- Houses the delivery valve of a hand dispenser and carries its spout. Distances run outwards from the inner sealing face.
- Pump base: 10.2 mm bore with a 10 x 7 x 1 mm washer at its floor. Its nipple ends at 21 mm and has two side keyways, 2.55 mm wide, 11.6 mm across and 11.5 mm deep.
- Union nut, M14 x 1: slips on from the spout's end. Its lip, 11 mm bore and 4.5 mm thick, pulls inwards at 25 mm. The thread's core is about 12.9 mm. The spout must be upright before the thread catches, 10.5 mm ahead of the flange face it encloses at 22 mm.
- Shut-off body: PP, from 30 mm; socket 4 mm deep, 10.8 mm wide, then 10.4 mm. The joint is permanent and tight.
- Inside: ceramic seat, 8.1 x 4 mm, at 0; 5 mm ball, lifting 1.5 mm; spring, 4.4 mm across, ending at 14 mm.
- 1.3 bar; water, ethanol; 10,000 a year.

The shut-off body is PP, and PP welds best to itself, so this casing is PP too. It also stands water and ethanol. It is moulded in split halves with a core pin from each end.

- **Shank:** 10.8 mm across, 0.4 mm tight in the inner socket. Spinning it in melts that overlap into a sealed joint.
- **Flange:** 12.7 mm across, so it passes the nut's thread. The lip bears on 32 mm² of it.
- **Fins:** two, 2.4 mm wide, reaching 11.5 mm ahead of the flange. They enter the keyways 1 mm before the nut meets its thread, and then keep the nut's twist off the spout.
- **Seat pocket:** bored to 8.0 mm after moulding, for a 0.1 mm press fit.
- **Ball chamber:** about 7.1 mm wide. The gap round the ball is 20 mm², against 8 mm² in the passage, so this gap is not the narrowest place.
- **Spring seat:** a 4.8 mm pocket keeps the spring on the axis; a 3.2 mm passage leads on.

The model, in OpenSCAD:

```openscad
// Outlet casing. Origin on the face that bears on the washer. Two fins key it in the base, the outlet nut bears on its flange, and its shank is welded into the safety valve

$fn = 96;
eps = 0.01;

BOSS_X = 31;
PORT_DEPTH = 13;
FLANGE_D = 12.7;
FLANGE_X = 41;
FLANGE_H = 3;
SHANK_D = 10.8;
WELD_H = 4;
FIN_W = 2.4;
FIN_R = 5.7;
FIN_H = 11.5;
WASHER_D = 10;
WASHER_H = 1;
SEAT_D = 8;
SEAT_H = 4;
SPRING_SEAT = 14;
SPRING_D = 4.4;
PLUG_X = 67;
BLOCK_BACK = 18;
OUTLET_X = BOSS_X - PORT_DEPTH + WASHER_H;
OUTLET_H = PLUG_X - BLOCK_BACK + WELD_H - OUTLET_X;

r = WASHER_D / 2;
flange = FLANGE_X - OUTLET_X;

module sector(r0, r1, z0, z1) {
    rotate_extrude()
        translate([r0, z0])
            square([r1 - r0, z1 - z0]);
}

module body() {
    rotate_extrude()
        polygon([
            [SEAT_D / 2, 0],
            [r - 0.15, 0],
            [r, 0.4],
            [r, flange],
            [FLANGE_D / 2, flange],
            [FLANGE_D / 2, flange + FLANGE_H],
            [SHANK_D / 2, flange + FLANGE_H],
            [SHANK_D / 2, OUTLET_H],
            [1.8, OUTLET_H],
            [1.6, SPRING_SEAT],
            [SPRING_D / 2 + 0.2, SPRING_SEAT],
            [SPRING_D / 2 + 0.3, SPRING_SEAT - 2],
            [3.5, SPRING_SEAT - 3.5],
            [3.6, SEAT_H],
            [SEAT_D / 2, SEAT_H]
        ]);
}

module fins() {
    intersection() {
        rotate([90, 0, 0])
            linear_extrude(height = 2 * (FIN_R + eps), center = true)
                polygon([
                    [-FIN_W / 2, flange + eps],
                    [-FIN_W / 2, flange - FIN_H + 1],
                    [-0.5, flange - FIN_H],
                    [0.5, flange - FIN_H],
                    [FIN_W / 2, flange - FIN_H + 1],
                    [FIN_W / 2, flange + eps]
                ]);
        sector(r - 0.5, FIN_R, 0, flange + 2 * eps);
    }
}

union() {
    body();
    fins();
}
```
